- Links the two stages of a planetary servo gearmotor: three planets push it round, and it drives the next stage's sun gear.
- Datum: the rear face of its only bearing, 25 x 47 x 12 mm, which lies ahead of the datum and must be held both ways. Sizes below are behind the datum unless negative.
- Planets: 24.8 mm across, on a 16.8 mm radius, in a 14 mm gap from 11.5 to 25.5 mm. Their 10 mm pins have an 11 mm head at the rear and are pressed in from there.
- A driving sun, 11.8 mm across, enters from behind as far as 12 mm.
- Standing ring teeth surround the planets at 55.7 mm diameter. Ahead of the planets, the housing's shoulder for the bearing reaches back to 3 mm, with a 42 mm bore. Behind them, other parts begin at 32 mm.
- The driven sun has a 12-tooth spline, module 1.25, 16.75 mm over its tips. It presses 15 mm deep into the front, from -20 mm, and its end stops at -2 mm.
- 51.6 N m peak, 643 rpm, in oil; 2,000 a year.

Each pin pushes with 51.6 / (3 x 0.0168) = 1,020 N on a thin wall, so I use 42CrMo4 and turn hub and cage from one bar. That also keeps bearing seat and planet circle on one axis.

The cage is 53 mm across, 1.3 mm clear of the ring teeth all round. Three windows, 14 x 29 mm, are milled in from the side, so the planets enter radially; three posts remain between them. The front wall is 7.5 mm and the rear wall 5 mm. The front pin seats are blind, 5.5 mm deep. A 3 mm hole ahead of each lets air out and a drift in.

The hub is ground for the bearing, with a 31 mm shoulder behind it and a circlip groove ahead.

The spline is broached blind, so 3 mm of wider chip room follows its 15 mm of teeth. The hub wall there is still 3.5 mm, and the chip room's floor stops the sun.

The part in CadQuery (millimetres):

```python
"""First carrier."""

import math
import cadquery as cq

LIGHT_PRESS = 0.02  # on splines and knurls, whose hubs are thin
BEARING_FIT = 0.01  # interference of a bearing on its shaft, k5
LEAD_IN = 0.5  # usual chamfer
DRILL_POINT = 140
SUN_TEETH, PLANET_TEETH, PLANETS = 12, 30, 3
PRESSURE_ANGLE, SHIFT = 20, 0.5  # the sun is shifted out by so many modules, planets and ring in
SPLINE_TIP, DEDENDUM = 0.2, 1.25  # in modules
SPLINE_RELIEF = 3
CHIP_ROOM = 1.2


class Stage:
    """The sizes of one planetary stage; its planets run in windows of the carrier's cage."""

    def __init__(self, module, backlash, spline_bore, window_x, window, window_w, window_r, cage_d, front, back, sun_hole, pin_d, pin_in, vent_d):
        self.module, self.backlash, self.spline_bore = module, backlash, spline_bore
        self.window_x, self.window, self.window_w, self.window_r = window_x, window, window_w, window_r
        self.cage_d, self.front, self.back, self.sun_hole = cage_d, front, back, sun_hole
        self.pin_d, self.pin_in, self.vent_d = pin_d, pin_in, vent_d
        self.orbit = module * (SUN_TEETH + PLANET_TEETH) / 2
        self.spline_d = module * (SUN_TEETH + 2 * (SHIFT + SPLINE_TIP))  # the spline is the sun's teeth with their tips turned down
        self.pin_head_d, self.pin_grip = pin_d + 1, pin_d / 400  # pressed into the cage at 0.6 of its yield
        self.vent_r = self.orbit + pin_d / 5
        self.window_floor = sun_hole / 5  # from the axis


OUT = Stage(module=1.25, backlash=0.04, spline_bore=13.5, window_x=69, window=27, window_w=45, window_r=5, cage_d=80, front=10, back=7,
            sun_hole=20, pin_d=16, pin_in=8, vent_d=5)
FIRST = Stage(module=0.8, backlash=0.05, spline_bore=8.5, window_x=146.5, window=14, window_w=29, window_r=3, cage_d=53, front=7.5, back=5,
              sun_hole=13, pin_d=10, pin_in=5.5, vent_d=3)
CARRIER_BEARING = (25, 47, 12)  # 6005
CARRIER_X, CARRIER_SHOULDER_D, CARRIER_HUB_L = 135, 31, 20  # CARRIER_X is the bearing's rear face, the part's z = 0; like window_x it is measured from the gearmotor's mounting face
CARRIER_CLIP = (23.9, 1.3)  # DIN 471 25 x 1.2
FIRST_WINDOW_Z = FIRST.window_x - CARRIER_X
FIRST_END_Z = FIRST_WINDOW_Z + FIRST.window + FIRST.back
OUT_SPLINE_L = 15
CARRIER_CLIP_Z = -CARRIER_BEARING[2] - CARRIER_CLIP[1]
FIRST_CARRIER = [(CARRIER_BEARING[0] + BEARING_FIT, -CARRIER_HUB_L, 1), (CARRIER_BEARING[0] + BEARING_FIT, 0), (CARRIER_SHOULDER_D, 0), (CARRIER_SHOULDER_D, FIRST_WINDOW_Z - FIRST.front),
                 (FIRST.cage_d, FIRST_WINDOW_Z - FIRST.front, LEAD_IN), (FIRST.cage_d, FIRST_END_Z, LEAD_IN)]


def tan(degrees):
    return math.tan(math.radians(degrees))


def polar(r, degrees):
    return r * math.cos(math.radians(degrees)), r * math.sin(math.radians(degrees))


def chamfered(outline):
    """The outline's points, with its chamfers cut."""
    points = []
    for k, (d, z, *size) in enumerate(outline):
        if not size:
            points.append((d, z))
            continue
        for other_d, other_z, *_ in (outline[k - 1], outline[(k + 1) % len(outline)]):
            share = size[0] / math.hypot((other_d - d) / 2, other_z - z)
            points.append((d + (other_d - d) * share, z + (other_z - z) * share))
    return points


def turned(outline):
    """A closed outline of diameters and heights, revolved about z."""
    points = [(d / 2, z) for d, z in chamfered(outline)]
    return cq.Workplane("XZ").polyline(points).close().revolve(360, (0, 0, 0), (0, 1, 0))


def flank(module, teeth, thinner, shift, tip, root):
    """One flank of a tooth that points along x, from root to tip, as (radius, degrees); its last five points lie on the involute."""
    pitch_r = module * teeth / 2
    base_r = pitch_r * math.cos(math.radians(PRESSURE_ANGLE))
    roll = lambda r: math.sqrt(max((r / base_r) ** 2 - 1, 0))
    involute = lambda r: roll(r) - math.atan(roll(r))
    thick = module * (math.pi / 2 + 2 * shift * tan(PRESSURE_ANGLE)) - thinner
    half = lambda r: math.degrees(thick / 2 / pitch_r + involute(pitch_r) - involute(r))
    low, high = pitch_r + (shift - root) * module, pitch_r + (shift + tip) * module
    radii = [base_r * math.hypot(1, roll(low) + (roll(high) - roll(low)) * share) for share in (0, 0.35, 0.6, 0.8, 1)]
    return [(r, half(r)) for r in [low] + radii]


def spline_teeth(stage, mouth, length):
    """The broach for a sun's spline: it grips the flanks and centres on the ground tips."""
    side = flank(stage.module, SUN_TEETH, (stage.backlash + LIGHT_PRESS) / 2, SHIFT, SPLINE_TIP - LIGHT_PRESS / 2 / stage.module, DEDENDUM)
    step = 360 / SUN_TEETH
    root_r, root_a = side[0]
    teeth = cq.Workplane("XY", origin=(0, 0, mouth)).moveTo(*polar(root_r, -root_a))
    for k in range(SUN_TEETH):
        rising, falling = ([polar(r, k * step + way * a) for r, a in side] for way in (-1, 1))
        teeth = (
            teeth.lineTo(*rising[1])
            .threePointArc(rising[2], rising[3])
            .threePointArc(rising[4], rising[5])
            .threePointArc(polar(side[-1][0], k * step), falling[5])
            .threePointArc(falling[4], falling[3])
            .threePointArc(falling[2], falling[1])
            .lineTo(*falling[0])
            .threePointArc(polar(root_r, (k + 0.5) * step), polar(root_r, (k + 1) * step - root_a))
        )
    return teeth.close().extrude(length)


def spline_room(stage, mouth, length):
    """The bore of a blind spline with its chip room; the shoulder behind it stops the sun."""
    bore, room, floor = stage.spline_bore, stage.spline_d + CHIP_ROOM, mouth + length + SPLINE_RELIEF
    return [(bore, mouth), (bore, mouth + length), (room, mouth + length), (room, floor), (bore, floor), (bore, floor + bore / 4), (0, floor + bore / 4 + bore / 2 / tan(DRILL_POINT / 2))]


def cut_cage(body, stage, window_z):
    """Cuts a carrier's cage: the sun's hole, the planets' windows, and the pins' seats with the holes that vent them and let a drift in."""
    end, head_seat = window_z + stage.window + stage.back, stage.pin_head_d - stage.pin_grip
    front_face = cq.Workplane("XY", origin=(0, 0, window_z))
    end_face = cq.Workplane("XY", origin=(0, 0, end))

    body = body.cut(front_face.circle(stage.sun_hole / 2).extrude(stage.window + stage.back))
    window = (
        cq.Workplane("XY")
        .box(stage.cage_d / 2, stage.window_w, stage.window, centered=(False, True, True))
        .edges("|X")
        .fillet(stage.window_r)
        .translate((stage.window_floor, 0, window_z + stage.window / 2))
    )
    for k in range(PLANETS):
        body = body.cut(window.rotate((0, 0, 0), (0, 0, 1), 360 * k / PLANETS))

    return (
        body.copyWorkplane(front_face)
        .polarArray(stage.orbit, 0, 360, PLANETS)
        .hole(stage.pin_d - stage.pin_grip, stage.pin_in)
        .copyWorkplane(front_face)
        .polarArray(stage.vent_r, 0, 360, PLANETS)
        .hole(stage.vent_d, stage.front)
        .copyWorkplane(end_face)
        .polarArray(stage.orbit, 0, 360, PLANETS)
        .cskHole(head_seat, head_seat + 2 * 0.3, 90, stage.back)
    )


clip_groove = (
    cq.Workplane("XY", origin=(0, 0, CARRIER_CLIP_Z))
    .circle((CARRIER_BEARING[0] + 1) / 2)
    .circle(CARRIER_CLIP[0] / 2)
    .extrude(CARRIER_CLIP[1])
)

carrier = (
    turned([(0, -CARRIER_HUB_L), *FIRST_CARRIER, (0, FIRST_END_Z)])
    .cut(clip_groove)
    .cut(turned([(0, -CARRIER_HUB_L), *spline_room(OUT, -CARRIER_HUB_L, OUT_SPLINE_L)]))
    .cut(spline_teeth(OUT, -CARRIER_HUB_L, OUT_SPLINE_L))
)
carrier = cut_cage(carrier, FIRST, FIRST_WINDOW_Z)

result = carrier
```
